A palletizing robot's base has a cable opening at its back, closed by a flat steel plate, and this part seals the joint between them against grit and damp. From the opening's centre, the opening measures 292 by 88 mm with 12 mm corners, and the plate 326 by 120 mm with 6 mm corners. Eight M5 screws pass through the joint at x = ±54 and ±154, y = ±52 mm. The iron face is left as cast, grease may reach it, and the plate comes off now and then for service. We need 200 a year, for indoor use at 5 to 40 °C.

The joint is flat and its screws stand no more than 108 mm apart, so a flat ring will do; a cord would need a groove in one of the faces. I take 2 mm NBR sheet, which tolerates grease and evens out the rough iron. It is laser-cut, since 200 a year don't call for a cutting die.

The ring follows the plate outside and the opening inside, which makes it 17 mm wide at the ends and 16 along the sides. The screw holes are 5.5 mm. Along the sides they sit in the middle of the band and leave 5.25 mm of rubber on either side, so the seal runs unbroken past each screw. Nothing holds the ring until the screws are in, so they are put through plate and ring first: being one piece, it then hangs on all eight while the plate is offered up.

The part in CadQuery (millimetres):

```python
"""Gasket."""

import cadquery as cq

CLEARANCE = {3: 3.4, 4: 4.5, 5: 5.5, 6: 6.6, 8: 9, 10: 11, 12: 13.5, 16: 17.5}

BOX_OPENING = (292, 88)
PANEL_SIZE, GASKET = (326, 120), 2
PANEL_BOLTS = [(x, y) for x in (-154, -54, 54, 154) for y in (-52, 52)]


def oblong(width, height, radius, thick):
    return (
        cq.Workplane("XY")
        .rect(width, height)
        .extrude(thick)
        .edges("|Z")
        .fillet(radius)
    )


gasket = (
    oblong(*PANEL_SIZE, 6, GASKET)
    .cut(oblong(*BOX_OPENING, 12, GASKET))
    .cut(cq.Workplane("XY").pushPoints(PANEL_BOLTS).circle(CLEARANCE[5] / 2).extrude(GASKET))
)

result = gasket
```
